A small motor lifts a toy's body through this worm at about 7,500 rpm, and the worm must hold the body when the power is off. From the motor's front face, its bearing boss stands out 1.6 mm and is 6.1 mm across, its knurled 2 mm shaft is 9 mm long, and the space ahead is free for 20 mm; the mating nylon wheel, with 36 straight teeth of module 0.5, 3 mm wide, has its axis 10.3 mm from that face and 11.75 mm to the side of the shaft. The mesh pushes along the shaft with up to 3.3 N either way and takes up to 0.0036 N m, it runs in grease, and 100,000 are needed a year.

To hold without power the thread must be flat, so it has one start. The centre distance gives a pitch diameter of 5.5 mm, and with a lead of 1.57 mm the angle is 5.2 degrees, which holds while friction exceeds about 0.09. The root is 4.3 mm thick and leaves 1.2 mm of wall round the bore.

The mesh lies 1.3 mm beyond the end of the shaft. The worm is therefore 12 mm long: it starts 0.4 mm off the bearing boss, grips 7 mm of shaft and carries its thread past the mesh on its own root. Both ends taper over 1.2 mm.

I mould it in acetal, which slides well on nylon, in a tool that parts along the axis, so nothing has to be unscrewed. A sliding pin forms the bore of 1.9 mm, which presses on the 2 mm knurled shaft and takes torque and thrust.

The part in CadQuery (millimetres):

```python
"""Worm. One start, right-handed; its thread's groove crosses the x axis at z = 0.

z runs along the shaft, away from the motor; z = 0 is the worm's middle, 8 mm from the motor's front face.
"""

import math
import cadquery as cq

MODULE = 0.5
BACKLASH = 0.08
SHAFT_GRIP = 1.9
WORM_PITCH_D = 5.5
WORM_L = 12


def tan(degrees):
    return math.tan(math.radians(degrees))


lead, pitch = math.pi * MODULE, WORM_PITCH_D / 2
root, beyond = pitch - 1.2 * MODULE, pitch + MODULE + 0.1
half = lambda r: lead / 4 + BACKLASH / 8 + (r - pitch) * tan(20)
section = [(root, -half(root)), (beyond, -half(beyond)), (beyond, half(beyond)), (root, half(root))]

# One turn of the groove: ruled faces between the helices of the section's corners, closed by the section at both ends
helices = [cq.Wire.makeHelix(lead, lead, r, center=cq.Vector(0, 0, z)).Edges()[0] for r, z in section]
sides = [cq.Face.makeRuledSurface(helices[i - 1], helices[i]) for i in range(4)]
start = cq.Face.makeFromWires(cq.Wire.makePolygon([cq.Vector(r, 0, z) for r, z in section], close=True))
finish = start.translate(cq.Vector(0, 0, lead))
groove = cq.Solid.makeSolid(cq.Shell.makeShell([*sides, start, finish]))

end, tip = WORM_L / 2, pitch + MODULE
worm = (
    cq.Workplane("YZ")
    .polyline([(0, -end), (root - 0.1, -end), (tip, 1.2 - end), (tip, end - 1.2), (root - 0.1, end), (0, end)])
    .close()
    .revolve(360, (0, 0), (0, 1))
)
for k in range(-5, 5):
    worm = worm.cut(cq.Workplane(obj=groove.translate(cq.Vector(0, 0, k * lead))), clean=False)
bore = cq.Workplane("XY", origin=(0, 0, -WORM_L / 2)).circle(SHAFT_GRIP / 2).extrude(WORM_L)
worm = worm.cut(bore, clean=False)

result = worm
```
